A robot vacuum's brush roller needs a core that carries its rubber blades. The finished roller is 168 mm long, including a 1.5 mm cap flange at each end, and 41.6 mm across the blade tips. The rubber is a thermoplastic elastomer (TPE), injected straight on to the core as a 2.5 mm sleeve with blades that need at least 6 mm of free height to bend. Each cap plugs 8 mm into the core's end and needs a bore of at least 16 mm for its drive socket. The drive peaks at 0.22 N m, which is 10.6 N at a blade tip if something jams. The roller works in dust and damp at 1,300 rpm, and 200,000 a year are wanted.

The shape is the same from end to end, so extruded ABS tube sawn to length does the job without a mould of its own. The length is 168 − 2 × 1.5 = 165 mm.

I take 22 mm outside and a 2 mm wall. With the sleeve the core grows to 27 mm, which leaves the blades (41.6 − 27) / 2 = 7.3 mm. The 18 mm bore gives the cap plugs room for their sockets and a long glue joint.

Strength is no problem in use. A jam of 10.6 N at mid-length bends the tube with 10.6 × 165 / 4 = 437 N mm, under 1 MPa at the surface, and it sags by less than 0.1 mm. The wall is there for handling, but it can't stand the moulding alone. Even 10 MPa of injection pressure round the tube would load the wall with about 10 × 11 / 2 = 55 MPa, and ABS yields at about 40 MPa. A close-fitting steel mandrel must therefore fill the 18 mm bore from end to end while the rubber is moulded round it.

CAD program (build123d, mm):

```python
"""Roller tube."""

from functools import cache
from build123d import *

ROLLER_LENGTH = 168
TUBE_D, TUBE_WALL = 22, 2


def circle(d, at=(0, 0)):
    return Pos(*at) * Face(Wire.make_circle(d / 2))


def drafted(plans, z0, z1, draft=0.6, on=Plane.XY):
    """Solids from plans at level z0 to level z1 of a plane, narrowing on the way by the draft."""
    solids = []
    for face in (face for plan in (plans if isinstance(plans, list) else [plans]) for face in plan.faces()):
        solid = Solid.extrude(Pos(0, 0, z0) * face, (0, 0, z1 - z0))
        if draft:
            sides = [f for f in solid.faces() if abs(f.normal_at().Z) < 0.5]
            solid = solid.draft(sides, Plane((0, 0, z0), z_dir=(0, 0, z1 - z0)), draft)
        solids.append(solid if on is Plane.XY else solid.transform_shape(on.reverse_transform))
    return solids


def boss(plans, z0, z1, draft=0.6, on=Plane.XY):
    add(drafted(plans, z0, z1, draft, on))


def ring(inner, outer, at=(0, 0)):
    return circle(outer, at) - circle(inner, at)


@cache
def make_roller_tube():
    with BuildPart() as tube:
        boss(ring(TUBE_D - 2 * TUBE_WALL, TUBE_D), -ROLLER_LENGTH / 2 + 1.5, ROLLER_LENGTH / 2 - 1.5, 0)
    return tube.part


result = make_roller_tube()
```
